To tension the belts, a fitter slackens the four M12 bolts that clamp the motor's flange to its frame. He can reach them from the pulley side only; behind the flange nobody can hold a spanner. Design a part that holds the nuts there for one pair of bolts. Two per machine make 1,600 a year.

Datum: the motor's axis and the rear face of its flange.

- **Flange:** 300 mm across, with 14.5 mm holes on a 265 mm circle, 90° apart.
- **Motor body:** 190 mm across behind the flange. Cooling fins, reaching 127 mm from the axis, begin 46 mm further back.
- **Nuts:** M12 weld nuts, 19 mm across flats and 10 mm high, with a 14.8 mm collar.

The bolts hold a 37 kg motor against about 700 N of belt pull, an estimate. Belt dust and warm air reach the place.

Two nuts on one strap keep each other from turning: while one bolt is worked, the other holds the strap. It is 3 mm S235, laser-cut and tumbled, with the nuts welded on before it is zinc-plated.

A straight bar between the two holes would be the simplest shape, but its centre line would pass 93.7 mm from the axis, and the motor's body has a radius of 95 mm. The strap therefore follows the bolt circle, as a 90° arc of 132.5 mm radius.

It is 28 mm wide. The nut measures 22 mm across its corners, so 3 mm remain on each side for the weld. The strap then lies between 118.5 and 146.5 mm from the axis, clear of the body and within the flange's edge at 150 mm. With its nut it stands 13 mm high, well short of the fins at 46 mm.

The 15 mm holes centre the nuts' 14.8 mm collars.

The model, in OpenSCAD:

```openscad
// Nut strap. Lies behind the motor's flange and carries two weld nuts, so that
// the bolts are slackened from the pulley's side alone. Origin on the motor's axis.

$fn = 96;
eps = 0.01;

STRAP_T = 3;
B5_SQUARE = 265 / sqrt(2);
NUT_STRAP_W = 28;

arc_r = B5_SQUARE / sqrt(2);

// Points from angle a0 up to, but without, a1.
function arc(centre, r, a0, a1) =
    [for (i = [0 : $fn - 1])
        let (a = a0 + (a1 - a0) * i / $fn)
        centre + r * [cos(a), sin(a)]];

// Through holes along z.
module bore(d, points, depth) {
    for (p = points)
        translate([p[0], p[1], -eps])
            cylinder(d = d, h = depth + 2 * eps);
}

// Slot of width w along an arc about the origin, from -45 to 45 degrees.
module slot_arc(r, w) {
    end = r / sqrt(2);
    polygon(concat(
        arc([0, 0], r + w / 2, -45, 45),
        arc([end, end], w / 2, 45, 225),
        arc([0, 0], r - w / 2, 45, -45),
        arc([end, -end], w / 2, 135, 315)
    ));
}

difference() {
    linear_extrude(STRAP_T)
        slot_arc(arc_r, NUT_STRAP_W);
    bore(15, [for (sy = [-1, 1]) [B5_SQUARE / 2, sy * B5_SQUARE / 2]], STRAP_T);
}
```
